- Closes the neck of a robot, where a painted 76 mm column slides up and down by 280 mm through a fixed mast. Patients' and carers' hands are near.
- Datum: the mast's axis, at the top face of a light ring.
- Light ring: 132 mm outside, with a 119 mm opening to be covered.
- Mast: 90 mm outside. A guide's flange, also 90 mm, ends 50 mm above the datum and must be kept from lifting.
- The mast has two M3 threads, 24 mm above the datum, at 0° and 90°.
- Room: the column's head is 76 mm wide too, flush with the column, and at the lowest setting its edge comes down to 62 mm above the datum. A 32 mm star knob on its side, at 180° and 63 to 74 mm from the axis, then comes down to 63 mm, the knob's spacer to 74 mm and the handle arm to 91 mm.
- Slid up the raised column for service, since the head's arm and knob keep it from coming off; wiped daily; 30 a year.

Fingers decide the top: the mouth is 77.5 mm wide, only 0.75 mm off the column all round, so no fingertip is drawn in. Acetal won't score the column's paint if the two touch, and mild cleaners without chlorine don't harm it. It turns well from tube, which suits thirty a year.

The bore is 90.4 mm and slips over the mast. A lip 7 mm thick closes it at the top and rests on the guide's flange, which holds the guide down. With the lip, the cap is 57 mm high. The lowered head has no ledge to pinch with, being no wider than the column, and the arm stops 34 mm above the cap. The star knob can still pinch a finger laid on the cap: its lower edge stops 16 mm out from the centre of the cap's 8 mm round and 14 mm above it, so the gap is √(16² + 14²) − 8 = 13 mm, where a finger needs 25 mm (ISO 13854). No cap can make that room: the guide's flange under it, 45 mm from the axis and 50 mm up, is itself only √(18² + 13²) = 22 mm from the knob's edge. So the head's designer is asked to move the knob 15 mm up the head, with its hole and thread; the gap is then √(16² + 29²) − 8 = 25 mm, and the cap keeps its shape. No robot may be built or used with the knob where it is now, since it can pinch carers as well as patients.

The foot is 124 mm across and covers the ring's opening by 2.5 mm all round. The outside tapers to 108 mm and ends in an 8 mm radius. Two M3 screws go in from the side, their heads sunk in 6.5 mm holes, so nothing catches a sleeve and one key frees the cap to slide up the column.

The model, in CadQuery:

```python
"""Neck cap."""

import math
import cadquery as cq

CLEAR = {3: 3.4, 4: 4.5, 5: 5.5, 6: 6.6, 8: 9}  # ISO 273, medium
COLUMN_X = 50
CONE_ROWS = [  # the robot's cone, under the light ring; only the last row's height, the neck's, is used here
    (182, 235.7, 0, 13.3), (205, 233.5, 0, 13), (240, 222, 2, 12), (290, 196, 13, 9), (350, 156, 30, 5),
    (420, 115, 45, 2), (490, 88, COLUMN_X, 0), (560, 72, COLUMN_X, 0), (622, 63, COLUMN_X, 0)]
NECK_Z = CONE_ROWS[-1][0]
RING_H = 18
CAP_D, CAP_TOP_D, CAP_H, CAP_ROUND, CAP_LIP = 124, 108, 57, 8, 7
TUBE_D = 76
MAST_D = 90
GUIDE_FLANGE = 6
CAP_SCREW_DROP = 20
CAP_SCREW_R = 55
CAP_SCREW_SINK = 6.5
MAST_TOP = NECK_Z + RING_H + CAP_H - CAP_LIP - GUIDE_FLANGE


def polar(r, angle):
    return r * math.cos(math.radians(angle)), r * math.sin(math.radians(angle))


def radial(r, angle, z):
    return cq.Workplane(cq.Plane(origin=(*polar(r, angle), z), xDir=(0, 0, 1), normal=(*polar(1, angle), 0)))


CAP_Z = NECK_Z + RING_H
CAP_SCREW_ANGLES, CAP_SCREW_Z = (0, 90), MAST_TOP - CAP_SCREW_DROP
CAP_HOLES = [radial(CAP_D / 2, angle, CAP_SCREW_Z - CAP_Z) for angle in CAP_SCREW_ANGLES]

bore, mouth = MAST_D / 2 + 0.2, TUBE_D / 2 + 0.75
cap = (
    cq.Workplane("XZ")
    .polyline([(bore + 1, 0), (CAP_D / 2, 0), (CAP_TOP_D / 2, CAP_H), (mouth, CAP_H), (mouth, CAP_H - CAP_LIP), (bore, CAP_H - CAP_LIP), (bore, 1)])
    .close()
    .revolve(360, (0, 0, 0), (0, 1, 0))
    .faces(">Z")
    .edges(cq.selectors.RadiusNthSelector(-1))
    .fillet(CAP_ROUND)
)
for place in CAP_HOLES:
    cap = cap.copyWorkplane(place).cboreHole(CLEAR[3], CAP_SCREW_SINK, CAP_D / 2 - CAP_SCREW_R, depth=CAP_D / 4)

result = cap
```
